Where a drone motor's leads enter the controller's plastic cover, water from a washing jet must stay out. The cover's end wall is 2.2 mm thick, with a window 48 mm wide and 10 mm high, corners 3 mm. Measured from the window's centre, three round leads of 7 mm pass at y = -12.5, 0 and 12.5, and one of 4 mm at y = 21, all at mid height. On half of the 48,000 made each year the small lead is absent and a 4 mm pin takes its place. The seal is threaded on the leads first and pushed into the window last, by hand, from outside; it must stop at the right depth. The leads shake a little in flight, in air up to 45 °C.

A single plug that fills the window and grips each lead needs no sealant and comes out again for service. EPDM stands weather and water, and moulds in two halves with four plain pins for the holes.

The plug is 49.1 x 11.1 mm at its root, 0.55 mm larger than the window on every side, and 4 mm deep, so it passes right through the wall. Two degrees of taper alone would take only 0.14 mm off each side over that depth, which would leave the nose 0.41 mm larger than the window all round, to catch on its edge instead of starting. So the nose has a bevel all round, 0.66 mm deep and 1.5 mm long: it measures 47.6 x 9.6 mm at its tip and enters freely, and the bevel ends up beyond the wall, where it takes nothing from the grip. A lip 1.5 mm thick and 1.8 mm wider than the window all round stops it on the wall's outer face.

The holes are 6.7 and 3.7 mm, each 0.3 mm under its lead, so the rubber stays tight as the lead shakes. The thinnest rubber, beside the small hole, is about 1.6 mm, and about 1 mm at the tip of the bevelled nose. Only friction holds the plug in, so its grip has to be checked under the jet.

CAD program (CadQuery, mm):

```python
"""Phase seal. x = 0 is the wall's outer face, with +x outward; the window's centre is at y = 0, z = 39.9."""

import math
import cadquery as cq

BARREL_D = 7
ESC_BOARD_T = 2.4
ESC_BOARD_Z = 26
BLOCK_X = 70
BLOCK_PITCH = 12.5
BLOCK_H = 8
PHASE_LEAD = 7
ATOMISER_LEAD = 4
LEAD_GRIP = 0.3
ESC_PHASE_PADS = [(BLOCK_X, y * BLOCK_PITCH) for y in (-1, 0, 1)]
ESC_ATOMISER_PLUG = (70, 21)


def lean(length, draft):
    return abs(length) * math.tan(math.radians(draft))


BLOCK_TOP = ESC_BOARD_Z + ESC_BOARD_T + BLOCK_H
PHASE_Z = BLOCK_TOP + BARREL_D / 2
PHASE_WINDOW = (48, 10, 3)  # width, height, corner radius


def inset(window, by, x):
    """The window's outline at x, every side moved in by that much."""
    width, height, radius = window
    return (
        cq.Sketch()
        .rect(width - 2 * by, height - 2 * by)
        .vertices()
        .fillet(radius - by)
        .reset()
        .moved(cq.Location(cq.Vector(0, 0, x)))
    )


def make_phase_seal():  # it stays on the motor's leads; x = 0 on the cover's end
    end = cq.Workplane("YZ", origin=(0, 0, PHASE_Z))
    flange = end.placeSketch(
        inset(PHASE_WINDOW, -1.8, 0),
        inset(PHASE_WINDOW, -1.8 + lean(1.5, 3), 1.5),
    ).loft(ruled=True)
    # the last 1.5 mm, beyond the cover's wall, is a bevel that leads the plug into the window
    plug = end.placeSketch(
        *[inset(PHASE_WINDOW, by, x) for x, by in ((0, -0.55), (-2.5, -0.46), (-4, 0.2))]
    ).loft(ruled=True)
    return (
        flange.union(plug)
        .faces(">X")
        .workplane(origin=(0, 0, PHASE_Z))
        .pushPoints([(y, 0) for _, y in ESC_PHASE_PADS])
        .hole(PHASE_LEAD - LEAD_GRIP)
        .pushPoints([(ESC_ATOMISER_PLUG[1], 0)])
        .hole(ATOMISER_LEAD - LEAD_GRIP)
    )


result = make_phase_seal()
```
